- Carries every connection of a bench washer and closes its case behind.
- Datum: (x, height) on the outer face, from the middle of the base plate's top; it leans forward 2°.
- Case: lies against the inside of its wall, round an opening 334 mm wide and 96 mm high; M3 clearance holes at x 0 and ±150, height 103. Flat room: 350 mm wide.
- Base: M3 screws from below at x 0 and ±120, 12 mm inside.
- Hose unions: M8 at (-156, 40), (54, 50), (74, 50); M10 at (-145, 18). Pushing a hose on takes 25 N.
- Valve block: 7.5 mm inlets at (-135 ±12, 84), M3 threads at (-135 ±24, 84).
- M12 socket (56, 22); M4 earth stud (100, 22).
- Mains inlet: body 27.1 x 47.1 mm at (136, 42), M3 screws at x ±20 from there.
- Pump tube, changed from outside: x -36 to 8, height 16 to 73; lid screws at (-14 ±38, 50).
- Electronics right of x 30 need air.
- 1,000 yearly.

All ports, the inlet and the earth stud sit on one sheet, so they can be fitted and wired on the bench before the case is closed. Metal also gives the earth stud something to bond to. I chose 3 mm 5052-H32 aluminium, laser-cut, folded once and coated black. The coating insulates, so a 10 mm circle round the earth stud's hole must be masked and left bare on the inside.

- **Thickness:** M3 threads cut directly into 3 mm have six turns, enough for case, inlet, lid and base screws without nuts.
- **Outline, 346 x 110 mm:** it laps the case's opening by at least 6 mm at the sides and 14 mm at the top, where the three screws go.
- **Foot, 18 mm:** folded inward, with its threads over the base's holes. The fold is 2° off square, which gives the lean.
- **Pump opening, 64 x 70 mm:** it spans heights 15 to 85 and so frees the roller head and both hose tails.
- **Air slots:** twelve, 3.5 x 20 mm, on the electrical side. They start at height 72, above the two hose unions on that side, so a dripping joint can't run into them, and they are too narrow for a finger.

The part in CadQuery (millimetres):

```python
"""Rear panel, where it stands in the washer.

The origin is on the bench, under the middle of the case's front edge; the brief's datum is the origin of ON_PANEL.
"""

from math import cos, radians, sin, tan
import cadquery as cq

DEPTH = 330
WALL = 3
FOOT_H = 12
BASE_T = 3
RIM = FOOT_H + BASE_T
DRAFT = 2
PANEL_W, PANEL_H, PANEL_T, PANEL_FOOT = 346, 110, 3, 18  # rear panel
PANEL_SCREWS = [(x, PANEL_H - 7) for x in (-150, 0, 150)]
PANEL_FEET = [(x, DEPTH - WALL - 12) for x in (-120, 0, 120)]
PUMP_X = -14
HATCH_AT = (PUMP_X, 50)
HATCH_CUT = (64, 70, 4)
HATCH_SCREWS = (-38, 38)
VALVE_AT, VALVE_INLETS, VALVE_SCREWS = (-135, 84), (-12, 12), (-24, 24)  # on the rear panel: x, and height over the base
WASTE_AT, DRAIN_AT, VACUUM_AT, EXHAUST_AT = (-156, 40), (-145, 18), (54, 50), (74, 50)
SOCKET_AT, INLET_AT, EARTH_AT, VENTS_AT = (56, 22), (136, 42), (100, 22), (85, 82)
INLET_CUT = (27.5, 47.5)
INLET_SCREWS = (-20, 20)


def rise(run, angle):
    return run * tan(radians(angle))


def swung(point, angle):
    """A point (y, z) turned about x."""
    (y, z), a = point, radians(angle)
    return y * cos(a) - z * sin(a), y * sin(a) + z * cos(a)


ON_PANEL = cq.Plane(
    origin=(0, DEPTH - WALL, RIM),
    xDir=(1, 0, 0),
    normal=(0, -cos(radians(DRAFT)), -sin(radians(DRAFT))),
)  # the rear panel's outer face; z points into the case

t, y, lean = PANEL_T, DEPTH - WALL, swung((0, PANEL_H), DRAFT)
inside = t / cos(radians(DRAFT)) + rise(t, DRAFT)
panel = (
    cq.Workplane("YZ", origin=(-PANEL_W / 2, 0, 0))
    .polyline([
        (y - PANEL_FOOT, RIM),
        (y, RIM),
        (y + lean[0], RIM + lean[1]),
        (y + lean[0] - t * cos(radians(DRAFT)), RIM + lean[1] - t * sin(radians(DRAFT))),
        (y - inside, RIM + t),
        (y - PANEL_FOOT, RIM + t),
    ])
    .close()
    .extrude(PANEL_W)
    .edges(cq.selectors.NearestToPointSelector((0, y, RIM)))
    .fillet(2 * t)
    .edges(cq.selectors.NearestToPointSelector((0, y - inside, RIM + t)))
    .fillet(t)
)

cuts = cq.Workplane(ON_PANEL).workplane(offset=-0.5)

# IEC C14 inlet with switch and fuse
inlet = cq.Sketch().rect(*INLET_CUT).vertices().fillet(2)
panel = panel.cut(cuts.center(*INLET_AT).placeSketch(inlet).extrude(t + 1))

for d, places in (
    (3, PANEL_SCREWS + [(INLET_AT[0] + x, INLET_AT[1]) for x in INLET_SCREWS]),
    (8.2, [WASTE_AT, VACUUM_AT, EXHAUST_AT]),
    (10.2, [DRAIN_AT]),
    (12.2, [SOCKET_AT]),
    (4.3, [EARTH_AT]),
    (8.2, [(VALVE_AT[0] + x, VALVE_AT[1]) for x in VALVE_INLETS]),
    (3.4, [(VALVE_AT[0] + x, VALVE_AT[1]) for x in VALVE_SCREWS]),
    (3, [(HATCH_AT[0] + x, HATCH_AT[1]) for x in HATCH_SCREWS]),
):
    panel = panel.cut(cuts.pushPoints(places).circle(d / 2).extrude(t + 1))

hatch = cq.Sketch().rect(*HATCH_CUT[:2]).vertices().fillet(HATCH_CUT[2])
panel = panel.cut(cuts.center(*HATCH_AT).placeSketch(hatch).extrude(t + 1))

vents = cuts.center(*VENTS_AT).rarray(8, 1, 12, 1).slot2D(20, 3.5, 90).extrude(t + 1)
panel = panel.cut(vents)

feet = cq.Workplane("XY", origin=(0, 0, RIM)).pushPoints(PANEL_FEET).circle(1.5).extrude(t)
panel = panel.cut(feet)

result = panel
```
